Each arm of the quadcopter ends short of its motor, and this part carries the motor from there. Datum: motor axis, x outward.

The arm is a 14 mm square tube that ends at x = -71, with upright M3 screws at x = -101 and -77. The part lies under the tube. A second plate lies on top of the tube, tied to this one by two M2.5 spacers at (-23.5, ±13.5).

Motors are 28 to 35 mm across and stand on top. Their M3 holes are on crosses of 16 x 19 or 19 x 25 mm, some up to 30 mm, and a 7 mm shaft clip turns in the plane of the part. A speed controller up to 40 x 22 x 11 mm lies between tube and motor and is held by cable ties.

Each motor can pull 12 N upward. The part must bear a proof load of twice that, 24 N, and no set may remain. Low cost, outdoor use, 12,000 a year.

Bending decides the section. At the spacers this plate alone carries 24 N × 23.5 mm = 564 N mm. With 2 mm sheet, 33 mm wide less two 2.9 mm holes, the modulus is about 18 mm³ and the stress 31 MPa. Phenolic laminate, which I allow 50 MPa for long, bears that, and it is cheap to rout.

The plate is 137 mm long: an 18 mm neck under the tube, a 33 mm bay for the controller and a 41 mm round pad. Four radial slots, 3.2 mm wide, take screws on circles from 16 to 31 mm, so both crosses fit without separate hole patterns. Four shorter ones lie between them. The 8 mm centre hole clears the turning clip.

Four 5.5 by 3 mm slots near the bay's edges take the cable ties. Beyond the pad is a short tab with a cross slot.

The model, in build123d:

```python
"""Motor plate."""

from build123d import *

MOTOR_R = 275  # hub centre to motor axis
SHEET = 2
ROUTED_R = 2  # corners of routed plates and their windows
SLOT_W = 3  # slots for the cable ties
M3_HOLE = 3.4
M25_HOLE = 2.9
PIVOT_R = 45  # hub centre to pivot, on the diagonal
BOLT_PITCH = 24  # pivot to lock screw, and between the two screws at the tip
ARM_L, ARM_END = 165, 6  # ARM_END: end of the tube to its first hole
TIP_END = PIVOT_R - ARM_END + ARM_L - MOTOR_R
TIP_BOLTS = [(TIP_END - ARM_END - BOLT_PITCH, 0), (TIP_END - ARM_END, 0)]
NECK_X, NECK_HALF_W = -106, 9
FLARE_X, BAY_X, BAY_HALF_W = -72, -65, 16.5
TIP_SPACERS = [(-23.5, 13.5), (-23.5, -13.5)]
PAD_D, SHAFT_HOLE = 41, 8  # the hole clears the DIN 6799 clip that turns with a motor's 4 mm shaft
MOTOR_SLOT_W = 3.2  # M3 motor screws: 16 x 19 and 19 x 25 crosses, up to 30 mm
MOTOR_SLOT_R0, MOTOR_SLOT_R1, MOTOR_SLOT_R2 = 8, 15.5, 12.5  # inner end; outer end of the long and the short slots
TAB_X, TAB_HALF_W = 31, 12
TAB_SLOT_X, TAB_SLOT_L, TAB_SLOT_W, TAB_SLOT_R = 25.5, 20, 6, 2.5
TAB_HOLE = (18.5, 8.5)
TIE_X, TIE_Y, TIE_L = (-58, -32), 13, 5.5


def about_x(points):
    """A closed outline from its half at +y."""
    return [*points, *((x, -y) for x, y in reversed(points) if y)]


NECK = [(NECK_X, NECK_HALF_W), (FLARE_X, NECK_HALF_W), (BAY_X, BAY_HALF_W)]

with BuildPart() as plate:
    with BuildSketch() as outline:
        Polygon(*about_x([*NECK, (0, BAY_HALF_W), (0, TAB_HALF_W), (TAB_X, TAB_HALF_W)])[::-1], align=None)
        Circle(PAD_D / 2)
        fillet([v for v in outline.vertices() if abs(v.Y) > 1], ROUTED_R)
        for first, reach in ((0, MOTOR_SLOT_R1), (45, MOTOR_SLOT_R2)):
            with PolarLocations((MOTOR_SLOT_R0 + reach) / 2, 4, first):
                SlotCenterToCenter(reach - MOTOR_SLOT_R0, MOTOR_SLOT_W, mode=Mode.SUBTRACT)
        with Locations((TAB_SLOT_X, 0)):
            RectangleRounded(TAB_SLOT_W, TAB_SLOT_L, TAB_SLOT_R, mode=Mode.SUBTRACT)
        with Locations(*about_x([(x, TIE_Y) for x in TIE_X])):  # cable ties round the speed controller
            SlotOverall(TIE_L, SLOT_W, mode=Mode.SUBTRACT)
    extrude(amount=SHEET)
    Hole(SHAFT_HOLE / 2)
    with Locations(*TIP_BOLTS):
        Hole(M3_HOLE / 2)
    with Locations(*TIP_SPACERS, *about_x([TAB_HOLE])):
        Hole(M25_HOLE / 2)

result = plate.part
```
